The upper arm of a spray robot consists of two 3 mm stainless plates, 54 mm apart and 66 mm deep. A push on the tool twists the arm with up to 18 N m, and the plates must not shear past each other. One of these pieces ties them at the front edge, an identical one at the rear.

Datum: the arm's centre line and its lower axis.

- Each plate has 4.5 mm holes 25 mm ahead of and behind the centre line, at 152 and 178 mm up.
- This piece's share of the twist is about 200 N of shear along the plates.
- An actuator tube passes 40 mm ahead of the centre line.
- Hoses and leads run up the inside, as far as 21 mm to each side of the middle.
- Once the plates are on, nobody can hold a nut between them.
- The inside must stay open to disinfectant spray.
- 40 a year.

A flat strip would tie the plates but not stop them from shearing, so the piece needs a web with a diagonal and a flange against each plate. I fold a channel from 2 mm stainless 304: 54 mm wide outside, 40 mm high, with flanges 15 mm deep.

The web lies flush with the plates' edges, 33 mm from the centre line, so it stays 7 mm clear of the actuator tube. The flanges lie close to the plates and leave the hoses their room.

Two triangular windows open the web to spray and leave a diagonal 7 mm wide. Carrying the 200 N shear alone, it would see about 320 N, or 23 MPa in 14 mm².

Each flange has two 5.4 mm holes, 26 mm apart and 8 mm in from the web's face, for M4 clinch nuts. The screws then go in from outside.

The model, in OpenSCAD:

```openscad
/*
Boom brace.

The origin lies on the web's outer face, midway between the plates: 33 mm from the arm's centre line and 165 mm above its lower axis.
x points away from the centre line, y across to a plate, z up the arm.
*/

$fn = 96;

BOOM_GAP = 54;
BOOM_HALF = 33;
BRACE_X = 25;
BRACE_T = 2;
BRACE_FLANGE = 15;
BOOM_BRACE = [165, 26];
CLINCH_HOLE = 5.4;  // M4 hardened clinch nut for stainless sheet
SIDES = [1, -1];
eps = 0.01;

pitch = BOOM_BRACE[1];

half = pitch / 2 + 7;
wide = BOOM_GAP / 2 - 9;

// A U section with the outside of its back on the y axis and its legs out to x = -tips.
// The bends have an inner radius of t.
module channel(half, tips, t) {
    module core()
        translate([-tips - 2 * t, -half + 2 * t])
            square([tips, 2 * (half - 2 * t)]);

    intersection() {
        difference() {
            offset(r = 2 * t) core();
            offset(r = t) core();
        }
        translate([-tips, -half - eps])
            square([tips + eps, 2 * (half + eps)]);
    }
}

module windows() {
    for (side = SIDES)
        offset(r = 1.2) offset(delta = -1.2)
            polygon([
                [side * wide, side * (half - 5)],
                [side * (5 - wide), side * (half - 5)],
                [side * wide, side * (10 - half)]
            ]);
}

module web() {
    difference() {
        linear_extrude(height = 2 * half, center = true)
            channel(BOOM_GAP / 2, BRACE_FLANGE, BRACE_T);

        translate([-BRACE_T - eps, 0, 0])
            rotate([90, 0, 90])
                linear_extrude(height = BRACE_T + 2 * eps)
                    windows();

        for (end = SIDES)
            translate([BRACE_X - BOOM_HALF, 0, end * pitch / 2])
                rotate([90, 0, 0])
                    cylinder(d = CLINCH_HOLE, h = BOOM_GAP + 2 * eps, center = true);
    }
}

web();
```
